Please design the rear half of a robot's gown. Staff change the battery and reach the plugs without taking it off. Datum: floor and body axis.

At the seam it continues a front half, 25 to 899 mm high, whose outside is 245 mm from the centre line at 75 mm height, 219 at 350, 169 at 650 and 119 at 900, with a 1 mm gap. Behind the seam by 8.5 mm lie M4 threads on both sides, at 130, 490 and 850 mm. A steel base plate, 70 to 80 mm high and reaching 259 mm back, has an M5 thread in each side, 90 mm behind the axis.

The battery in its carrier is 252 mm wide, stands from 120 to 293 mm and comes straight out backward. Plugs lie above it, up to 400 mm. On the centre line go a 16 mm socket at 640 mm and 22 mm controls at 570 and 700 mm. A separate door will close whatever you open. 150 a year.

The half has to match a large curved front and carry a big opening. Vacuum-formed ABS with a 4.5 mm wall does this at 150 a year with one tool, and the opening is milled afterward. The sides lean in 1.5° from the seam so that the shell leaves its tool.

The opening is 304 mm wide and 370 mm high, from 100 to 470 mm. It passes the 252 mm carrier with 26 mm on each side, which leaves room for a ledge behind the door, and shows the plugs above. Below it a band 75 mm high remains, so the hem stays closed and keeps its shape. The cut runs straight fore and aft, so a door lifts out backward.

The three control holes sit above the opening in unbroken skin, with 0.25 mm of play. The seam holes are 4.5 mm for M4. The two base holes are 8.5 mm to take steel sleeves, which keep the screws' force off the plastic.

The part in CadQuery (millimetres):

```python
"""Skirt rear."""

import math
import cadquery as cq

DRAFT = 1.5  # lean of a formed half from its seam
SEAM = 1
WAIST_SEAM = 2
HEM_Z = 25
WAIST_Z = 900
SKIRT_WALL, SKIRT_DEPTH = 4.5, 265
SKIRT = [(12, 224, 244, 3.3), (HEM_Z, 237, 257, 3.3), (34, 242, 262, 3.3), (48, 244, 264, 3.3), (75, 245, SKIRT_DEPTH, 3.3), (130, 243, 263, 3.3),
         (220, 235, 253, 3.2), (350, 219, 232, 3.1), (500, 196, 201, 2.9), (650, 169, 164, 2.8), (780, 143, 130, 2.7), (WAIST_Z, 119, 98, 2.6), (930, 113, 90, 2.6)]
HATCH_W = 304
HATCH_H = 370
HATCH_R = 3.5
HATCH_Z = 285
CLEAR = {3: 3.4, 4: 4.5, 5: 5.5, 6: 6.6, 8: 9}  # clearance holes by screw size
CASTER_H = 70
PLATE_T = 10
PLATE_Z = CASTER_H
SKIRT_SCREW_Y = 90
SKIRT_SCREW_Z = PLATE_Z + PLATE_T / 2
SKIRT_SLEEVE_HOLE = 8.5
SEAM_SCREW_Y = 8.5
SEAM_SCREW_Z = (130, 490, 850)
PANEL_HOLE, CHARGE_HOLE = 22, 16  # IEC 60947 22 mm controls; GX16 socket
SWITCH_Z = 700
CHARGE_Z = 640
RELEASE_Z = 570
SIDES = (-1, 1)


def row_at(rows, t):
    """The sizes t rows along, on a smooth curve through the rows."""
    step = lambda k: math.dist(rows[k], rows[k + 1])
    rate = lambda k: [(b - a) / step(k) for a, b in zip(rows[k], rows[k + 1])]

    def slope(k):
        before, after = max(k - 1, 0), min(k, len(rows) - 2)
        return [(p * step(after) + q * step(before)) / (step(before) + step(after)) for p, q in zip(rate(before), rate(after))]

    k = min(max(int(t), 0), len(rows) - 2)
    u, h = t - k, step(k)
    return [(1 + 2 * u) * (1 - u) ** 2 * a + u * (1 - u) ** 2 * h * p + u * u * (3 - 2 * u) * b + u * u * (u - 1) * h * q
            for a, b, p, q in zip(rows[k], rows[k + 1], slope(k), slope(k + 1))]


def ring(rows, t):
    """The half outline t rows along, as a function of the angle from the seam, and its centre."""
    z, wide, deep, full = row_at(rows, t)

    def point(angle):
        c, s = math.cos(angle), math.sin(angle)
        r = (abs(c) ** full + max(s, 0) ** full) ** (-1 / full)
        across = r * c * (wide - math.tan(math.radians(DRAFT)) * deep * r * s)
        return cq.Vector(across, deep * r * s, z)

    return point, cq.Vector(0, 0, z)


def skin(rows, t, angles, wall=0):
    """Points that lie a wall's thickness under the surface, each with its outward normal."""
    (point, centre), (before, _), (after, _) = (ring(rows, t + d) for d in (0, -0.01, 0.01))
    found = []
    for a in angles:
        normal = (point(a + 0.001) - point(a - 0.001)).cross(after(a) - before(a)).normalized()
        normal = normal * math.copysign(1, normal.dot(point(a) - centre))
        found.append((point(a) - normal * wall, normal))
    return found


def hull(rows, wall=0):
    """The solid half body behind y = 0, a wall's thickness under the skin. It runs on a little past its seam."""
    turns = [k * math.pi / 32 for k in range(-3, 36)]
    last, wires = len(rows) - 1, []
    for t in (k / 3 for k in range(3 * last + 1)):
        points = [p for p, _ in skin(rows, t, turns, wall)]
        if t in (0, last):
            _, centre = ring(rows, t)
            points = [cq.Vector(p.x, p.y, centre.z) for p in points]
        wires.append(cq.Wire.assembleEdges([cq.Edge.makeSpline(points, parameters=turns), cq.Edge.makeLine(points[-1], points[0])]))
    return cq.Workplane(obj=cq.Solid.makeLoft(wires))


def solve(miss, low, high):
    """Where between low and high a steadily rising or falling function is zero."""
    rising = miss(high) > miss(low)
    for _ in range(24):
        middle = (low + high) / 2
        low, high = (low, middle) if (miss(middle) > 0) == rising else (middle, high)
    return middle


def level(rows, angle, z):
    """The point and normal at that angle from the seam and that height."""
    at = lambda t: skin(rows, t, [angle])[0]
    return at(solve(lambda t: at(t)[0].z - z, 0, len(rows) - 1))


def on_skirt(x, z):
    """The plane that touches the skirt's rear at x and z; its z points outward."""
    point, normal = level(SKIRT, solve(lambda a: level(SKIRT, a, z)[0].x - x, 0, math.pi), z)
    return cq.Plane(point, cq.Vector(0, 0, 1).cross(normal), normal)


def on_flank(side, y, z):
    """The plane that touches the skirt's right or left side at y and z; its z points outward."""
    found = level(SKIRT, solve(lambda a: level(SKIRT, a, z)[0].y - y, 0, math.pi / 4), z)
    point, normal = (cq.Vector(side * v.x, v.y, v.z) for v in found)
    return cq.Plane(point, cq.Vector(0, 1, 0).cross(normal), normal)


def skirt_hole(face, d):
    """A hole square to the skirt at that touching plane, through it and what lies behind it."""
    return cq.Workplane(face).workplane(offset=2).circle(d / 2).extrude(-3 * SKIRT_WALL)


def skirt_holes():
    """Touching plane and diameter of each hole."""
    holes = [(on_flank(side, SKIRT_SCREW_Y, SKIRT_SCREW_Z), SKIRT_SLEEVE_HOLE) for side in SIDES]
    holes += [(on_skirt(0, z), d + 0.25) for z, d in ((SWITCH_Z, PANEL_HOLE), (CHARGE_Z, CHARGE_HOLE), (RELEASE_Z, PANEL_HOLE))]
    return holes + [(on_flank(side, SEAM_SCREW_Y, z), CLEAR[4]) for side in SIDES for z in SEAM_SCREW_Z]


zone = (
    cq.Workplane("XY")
    .box(600, 300 - SEAM / 2, WAIST_Z - WAIST_SEAM / 2 - HEM_Z, centered=(True, False, False))
    .translate((0, SEAM / 2, HEM_Z))
)
hatch_opening = (
    cq.Workplane("XY")
    .box(HATCH_W, 300, HATCH_H, centered=(True, False, True))
    .edges("|Y")
    .fillet(HATCH_R)
    .translate((0, 0, HATCH_Z))
)

skirt = hull(SKIRT).intersect(zone).cut(hull(SKIRT, SKIRT_WALL)).cut(hatch_opening)
for face, d in skirt_holes():
    skirt = skirt.cut(skirt_hole(face, d))

result = skirt
```
